At the top of a robot's head, a flat rear panel meets a domed hood. This part joins them and backs the panel where people strike the emergency stop.

- Datum: the stop button's axis, on the panel's front face.
- The stop's box is 64 mm high, centred on the datum, on the panel's other side.
- The hood's inside is about 56 above the datum at the panel and falls by some 18 over the next 70 mm forward. It curves both ways. The part is bonded to it.
- The panel is held by an M4 screw from behind, 42 above the datum; it must bear repeated removal.
- A blow on the button: 100 N forward.
- 200 a year.

The top face must match a doubly curved shell, which would take long milling. Laser-sintered PA12 gives that surface without a tool, and 200 small blocks a year suit it. The top is set back 0.15 mm for glue.

The block is 25 wide. Its flat back runs from 32 below the datum, the box's lower edge, up to the hood, so the panel is backed over the box's whole height. From a 10 mm foot it widens to 70 mm forward, where it is bonded.

A 100 N blow acts about 50 mm below the bond: 5,000 N mm over 25 × 70²/6 gives 0.24 MPa at the bond's end.

A blind hole, 5 across and 9.5 deep, takes a brass M4 insert for repeated use. A 30 mm cross hole saves about 18 cm³ of nylon.

The model, in CadQuery:

```python
"""Crown block. It holds the top of the rear liner, the brief's panel, and backs it where the stop button is struck.

The origin is on the floor under the robot, with z up and -y forward; the brief's datum is at (0, 0, 1162).
"""

import math
import cadquery as cq

WIDTH, DEPTH, HEIGHT = 489, 588, 1225
CROWN, CORNER, SIDE_DRAFT = 660, 155, 3  # the plan: radii of the ends and corners; the sides taper from the seam
WALL = 3
GLUE = 0.15
HOOD_Z, HOOD_INSET = 304.5, 9
CHEEK_Z, CHEEK_FRONT, CHEEK_CROWN, CHEEK_CORNER = 910, 282, 400, 110  # the hood's fullest section, where the head begins
HEAD_CROWN, HEAD_CORNER = 260, 160  # toward the top the sections become those of a ball
POLE_Y, POLE_Z, FULL_X, FULL_Y = 125, 1231, 2.35, 2.3
BLOCK_W = 25
LINER_TOP_Y = 0
CROWN_SCREW_Z = 1204
STOP_Z = 1162
STOP_BOX = (64, 64, 48)
INSERT_D = 5
INSERT_DEPTH = 9.5


def sin(degrees):
    return math.sin(math.radians(degrees))


def cos(degrees):
    return math.cos(math.radians(degrees))


def plan_sizes(inset):
    return WIDTH / 2 * cos(SIDE_DRAFT) - inset, DEPTH / 2 - inset, CROWN - inset, CORNER - inset


def corner_of(side, front, crown, corner):
    """The centre of the front right corner's arc, and the angle at which that arc leaves the crown."""
    angle = math.degrees(math.asin((side - corner + (crown - front) * sin(SIDE_DRAFT)) / (crown - corner))) - SIDE_DRAFT
    return (crown - corner) * sin(angle), crown - front - (crown - corner) * cos(angle), angle


def hood_section(side, front, crown, corner, count=16):
    """Points at even steps round one level section of the hood, from its left rear edge to its right."""
    x, y, angle = corner_of(side, front, crown, corner)
    last = 90 - SIDE_DRAFT
    first, second = math.radians(angle) * crown, math.radians(last - angle) * corner
    run, points = first + second + (POLE_Y - y + corner * cos(last)) / sin(last), []
    for s in (run * k / count for k in range(count + 1)):
        a, b, straight = math.degrees(s / crown), min(angle + math.degrees((s - first) / corner), last), max(s - first - second, 0)
        points.append((crown * sin(a), crown - front - crown * cos(a)) if s < first else (x + corner * sin(b) + straight * cos(last), y - corner * cos(b) + straight * sin(last)))
    return [(-x, y) for x, y in points[:0:-1]] + points


def hood_rows():
    """Level rows of points: the trunk grows rounder from the base's outline to the cheeks, and the head closes over them."""
    low = plan_sizes(HOOD_INSET)
    cheek, head = (low[0], CHEEK_FRONT, CHEEK_CROWN, CHEEK_CORNER), (low[0], CHEEK_FRONT, HEAD_CROWN, HEAD_CORNER)
    between = lambda first, second, t: hood_section(*(a + (b - a) * t for a, b in zip(first, second)))
    rows = [[cq.Vector(x, y, HOOD_Z + (CHEEK_Z - HOOD_Z) * k / 14) for x, y in between(low, cheek, sin(90 * k / 14))] for k in range(-1, 14)]
    for angle in range(0, 85, 6):
        rise = sin(angle) / (sin(angle) ** FULL_X + cos(angle) ** FULL_X) ** (1 / FULL_X)
        across, along = ((1 - rise ** full) ** (1 / full) for full in (FULL_X, FULL_Y))
        rows.append([cq.Vector(x * across, POLE_Y + (y - POLE_Y) * along, CHEEK_Z + (POLE_Z - CHEEK_Z) * rise) for x, y in between(cheek, head, sin(90 * rise) ** 2)])
    return rows


def skin_of(body):
    return max(body.Faces(), key=lambda face: face.Area())


def hood_body(depth):
    """The solid under the hood's surface, or depth below it."""
    rows = hood_rows()
    if depth:
        skin = skin_of(hood_body(0))
        inner = [[p - skin.normalAt(p).normalized() * depth for p in row] for row in rows]
        for k in (0, -1):
            inner[k] = [cq.Vector(p.x, p.y, inner[k][len(inner[k]) // 2].z) for p in inner[k]]
        rows = [[cq.Vector(row[0].x, POLE_Y, row[0].z), *row[1:-1], cq.Vector(row[-1].x, POLE_Y, row[-1].z)] for row in inner]
    arches = [cq.Edge.makeSpline(row, parameters=list(range(len(row)))) for row in rows]
    return cq.Solid.makeLoft([cq.Wire.assembleEdges([arch, cq.Edge.makeLine(arch.endPoint(), arch.startPoint())]) for arch in arches])


room, foot = hood_body(WALL).translate(cq.Vector(0, 0, -GLUE)), STOP_Z - STOP_BOX[1] / 2
screw_hole = (
    cq.Workplane("XZ", origin=(0, LINER_TOP_Y, CROWN_SCREW_Z))
    .circle(INSERT_D / 2)
    .extrude(INSERT_DEPTH)
)
block = (
    cq.Workplane("YZ", origin=(0, LINER_TOP_Y, foot))
    .polyline([(0, 0), (0, HEIGHT - foot), (-70, HEIGHT - foot), (-70, 56), (-10, 0)])
    .close()
    .moveTo(-26, 50)
    .circle(15)
    .extrude(BLOCK_W / 2, both=True)
    .intersect(cq.Workplane(obj=room))
    .cut(screw_hole)
)

result = block
```
